- Upright between the base and deck of a kitchen island; one stands at each corner, in full view.
- Datum: the post's axis and lower end. The boards are 570 mm apart and 22 mm thick. Each has a 9 mm hole on the axis and an 8 mm hole 18 mm outward from it in both x and y.
- Flat seat on the boards: it reaches 46 mm from the axis towards the two outer edges.
- An end shelf rests on the post's inward diagonal, its underside 276 mm up, and puts about 38 N on each post.
- Loads: up to about 800 N down, when the worktop is loaded at one corner; 300 N of pull when the island is lifted by its top; sideways pushes that try to rack the frame.
- It must come apart from both boards for shipping, with a socket spanner.
- Style: traditional, dark brown.
- 1200 needed a year.

Strength in compression is no issue here; stiff ends and a clean look are. The post is mahogany with the grain lengthwise, run through a moulder and crosscut to 570 mm.

Eight reeds of 13 mm radius on a 31 mm radius make it 88 mm across. That nearly fills the flat seat, with 2 mm to spare, and a wide end resists racking once it is drawn against the board. The valleys keep a 2.5 mm radius for the cutter.

Each end has a 5.5 mm hole, 52 mm deep, for the wood thread of an M8 hanger bolt, which takes the 300 N pull and lets the joint come apart. An 8 mm dowel hole, 20 mm deep and 18 mm off the axis both ways, stops the post from turning.

A 5 mm hole, 8 mm deep, enters the crest of the inward reed at 276 mm for the shelf's pin.

The model, in OpenSCAD:

```openscad
// Post.

$fn = 96;

POST_H = 570;
SLAB = 22;
BOARD = 18;
REEDS = 8;
REED_R = 13;
REED_AT = 31;
VALLEY_R = 2.5;  // the cutter's radius stays between the reeds
POST_R = REED_AT + REED_R;
PEG_D = 5;
PEG_L = 16;
PEG_Z = -BOARD / 2;
DOWEL_D = 8;
LONG_DOWEL = 60;
DOWEL_END = (LONG_DOWEL - SLAB) / 2;
LOCATOR = 18;
STUD_IN = 50;
X = [1, 0, 0];
Y = [0, 1, 0];
Z = [0, 0, 1];
DIAGONAL = (X + Y) / norm(X + Y);
// d, depth, along, at
POST_HOLES = [
    [5.5, STUD_IN + 2, Z, [[0, 0, 0]]],                             // lower stud
    [5.5, STUD_IN + 2, -Z, [[0, 0, POST_H]]],                       // upper stud
    [DOWEL_D, DOWEL_END + 1, Z, [[LOCATOR, LOCATOR, 0]]],           // lower dowel
    [DOWEL_D, DOWEL_END + 1, -Z, [[LOCATOR, LOCATOR, POST_H]]],     // upper dowel
    [PEG_D, PEG_L / 2, DIAGONAL,
        [Z * (POST_H / 2 + PEG_Z) - DIAGONAL * POST_R]],            // shelf pin
];
REED_STEPS = 40;
VALLEY_STEPS = 24;
eps = 0.01;


// Drills a hole table into the body.
module drill(table) {
    difference() {
        children();
        for (hole = table, at = hole[3]) {
            along = hole[2];
            translate(at)
                rotate([0, acos(along[2]), atan2(along[1], along[0])])
                    translate([0, 0, -eps])
                        cylinder(d = hole[0], h = hole[1] + eps);
        }
    }
}


function polar(r, angle) = r * [cos(angle), sin(angle)];


module reeded_section() {
    half = 180 / REEDS;
    // centre of the valley arc, tangent to two neighbouring reeds
    valley_at = REED_AT * cos(half)
        + sqrt(pow(REED_R + VALLEY_R, 2) - pow(REED_AT * sin(half), 2));
    // where the first reed meets its valley, as an angle about the reed's centre
    turn = atan2(valley_at * sin(half), valley_at * cos(half) - REED_AT);

    polygon([
        for (i = [0 : REEDS - 1])
            let (a = 2 * half * i)
            each concat(
                [for (k = [0 : REED_STEPS])
                    polar(REED_AT, a)
                        + polar(REED_R, a - turn + 2 * turn * k / REED_STEPS)],
                [for (k = [1 : VALLEY_STEPS - 1])
                    polar(valley_at, a + half)
                        + polar(VALLEY_R, a + 180 + turn
                            - 2 * (turn - half) * k / VALLEY_STEPS)]
            )
    ]);
}


drill(POST_HOLES)
    linear_extrude(height = POST_H)
        reeded_section();
```
